A palletizer's carriage runs up and down a mast whose front slot, 60 wide, is closed by nylon bristles 45 long from both sides, and this part opens them ahead of what passes through. It lies on the back of the carriage's front plate, which is 350 high and runs 3 in front of the slot's covers; from that plate's lower edge, on the middle line, a 32 mm shaft turns at 110, a cable window of 32 x 80 is centred at 292, and M5 threads are at 22 and 210, while the bristles lie 7 to 8.5 behind the plate. It moves at up to 980 mm/s both ways in board dust, and 24 are needed a year.

The bristles must be spread before the shaft and the cables reach them, in both directions, so the part is pointed at both ends. Each point widens from 4 to 54 over a height of 50, about 27 degrees a side, which pushes the bristles apart instead of folding them over. The points stand 50 below and 45 above the carriage's plate.

A width of 54 leaves 3 a side in the slot. The thickness of 12 reaches 3.5 past the bristles, so they can't slip behind.

I use acetal, which slides on nylon without grease and won't score the painted covers if it touches them. It is cut by laser from plate and drilled. The shaft's hole is 42, so there is 5 all round and still 6 of plastic beside it. The cable window matches the carriage's and leaves 11 a side. Two M5 screws hold it, as it carries only the brushing force.

The part in FreeCAD (millimetres):

```python
"""Plough. Parts the slot's lips ahead of the pinion shaft and the cables."""

import FreeCAD as App
import Part
from FreeCAD import Vector

CLEAR = {3: 3.4, 4: 4.5, 5: 5.5, 6: 6.6, 8: 9, 10: 11, 12: 13.5, 20: 22}
PINION_Z = 2640
PINION_SHAFT_D = 32
CARRIAGE_Z = 2530
PLOUGH_W, PLOUGH_T, PLOUGH_Z, PLOUGH_TIP, PLOUGH_BOLT_Z = 54, 12, (2480, 2925), 50, (2552, 2740)
CABLE_WINDOW, CABLE_WINDOW_Z = (32, 80), 2822


def drill(shape, points, d):
    """Holes right through."""
    return shape.cut([Part.makeCylinder(d / 2, PLOUGH_T + 2, Vector(x, y, -1)) for x, y in points])


def outline(points):
    """A polygon."""
    corners = [Vector(x, y, 0) for x, y in points]
    return Part.Face(Part.makePolygon(corners + corners[:1]))


def rounded(w, h, r, at, t):
    x, y = at
    block = Part.makeBox(w, h, t, Vector(x - w / 2, y - h / 2, 0))
    upright = [e for e in block.Edges if abs(e.CenterOfMass.z - t / 2) < 1e-6]
    return block.makeFillet(r, upright)


def above(z, points):
    return [(x, y - z) for x, y in points]


def plough_outline():
    (low, high), half = PLOUGH_Z, PLOUGH_W / 2
    right = [(2, low), (half, low + PLOUGH_TIP), (half, high - PLOUGH_TIP), (2, high)]
    return right + [(-x, y) for x, y in reversed(right)]


plough = outline(above(CARRIAGE_Z, plough_outline())).extrude(Vector(0, 0, PLOUGH_T))
plough = plough.cut(rounded(*CABLE_WINDOW, 10, (0, CABLE_WINDOW_Z - CARRIAGE_Z), PLOUGH_T))
plough = drill(plough, [(0, PINION_Z - CARRIAGE_Z)], PINION_SHAFT_D + 10)
plough = drill(plough, [(0, z - CARRIAGE_Z) for z in PLOUGH_BOLT_Z], CLEAR[5])

result = plough
Part.show(result)
```
